A bought gear rim has to be carried on a servo motor's shaft in a robot's gear case; this part is its hub. The rim has 40 teeth of module 2.5, a 58 mm bore and 22 mm of width, and must stand from 49 to 71 mm off the motor's flange. The shaft is 28 mm, from a shoulder at 10 mm to its end at 50 mm, with an 8 × 7 × 32 key and an M8 thread in its end for a screw on a washer of 44 × 5 mm. Between 24 and 44 mm another wheel's teeth pass 47.5 mm from the shaft's axis. Peak torque is 48 N m, both ways, at up to 3,000 rpm in semi-fluid grease. No force may pass the motor's bearings when the rim is joined. Quantity: 300 a year.

All but 1 mm of the rim sits beyond the shaft's end, so the hub reaches out past it. It is turned from C45, its keyway broached, and its bore and rim seat ground in order to run true.

The seat is 58.06 mm, and the rim is shrunk on against a 66 mm collar. This is done on the bench, so the motor feels none of it. The fit presses with roughly 30 MPa, which holds 30 × π × 58 × 22 × 0.12 × 0.029 = 420 N m against the 48 needed.

The collar's 33 mm radius stays 14.5 mm clear of the passing wheel.

The 28.02 mm bore slides over shaft and key. It ends at 51 mm, 1 mm past the shaft, so the washer clamps the hub against the shaft's shoulder and not the shaft itself. A 45 mm counterbore from there to the front takes the washer and screw inside the rim's width.

The model, in FreeCAD:

```python
"""Bend pinion."""

import FreeCAD as App
import Part
from FreeCAD import Vector

X, Y, Z = Vector(1, 0, 0), Vector(0, 1, 0), Vector(0, 0, 1)


def outline(corners):
    """The face inside a closed outline of (radius, height). A corner's third figure is its chamfer."""
    points = []
    for before, corner, after in zip([corners[-1], *corners], corners, [*corners[1:], corners[0]]):
        here = X * corner[0] + Z * corner[1]
        if len(corner) > 2:
            for p in (before, after):
                way = (X * p[0] + Z * p[1] - here).normalize()
                points.append(here + way * corner[2])
        else:
            points.append(here)
    return Part.Face(Part.makePolygon([*points, points[0]]))


def turned(profile):
    """A profile of (radius, height) revolved about z."""
    return outline(profile).revolve(Vector(0, 0, 0), Z, 360)


MOTOR_FACE = -505
FIT = 0.02
PRESS = 0.01
KEYS = {28: (8, 7, 4), 35: (10, 8, 5), 40: (8, 7, 4)}  # a key's width, height and seat depth by shaft diameter; this hub uses those for 28
RIM_TIGHT = 0.06


def keyway(bore, z0, z1):
    """A broached keyway toward +x in a bore along z."""
    key_width, key_height, key_seat = KEYS[bore]
    width = key_width + 2 * FIT
    reach = bore / 2 + key_height - key_seat + 0.3
    return Part.makeBox(reach, width, z1 - z0, Vector(0, -width / 2, z0))


WHEEL_W, WHEEL_AT = 20, {"T": -481, "B": -455, "R": -429}
SMALL_SHAFT, SMALL_SHAFT_L, SHAFT_SHOULDER = 28, 50, 10
PINION_SEAT = 58
PINION_W = WHEEL_W + 2


def pinion_z(axis):
    """Where a pinion's teeth begin, from the motor's flange."""
    return WHEEL_AT[axis] - MOTOR_FACE - 1


def transfer_pinion(axis):
    """z runs from the motor's flange. The end washer lies in a counterbore, or on the end."""
    z0 = pinion_z(axis)
    washer = SMALL_SHAFT_L + 1
    bore = SMALL_SHAFT / 2 + PRESS
    seat = (PINION_SEAT + RIM_TIGHT) / 2
    collar = PINION_SEAT / 2 + 4
    end = max(z0 + PINION_W, washer)
    front = [(22.5, end, 0.5), (22.5, washer)] if end > washer else []
    body = turned([
        (bore, SHAFT_SHOULDER, 0.5),
        (collar, SHAFT_SHOULDER, 1),
        (collar, z0, 0.5),
        (seat, z0),
        (seat, end, 1),
        *front,
        (bore, washer),
    ])
    return body.cut(keyway(SMALL_SHAFT, SHAFT_SHOULDER, washer))


result = transfer_pinion("B")
Part.show(result)
```
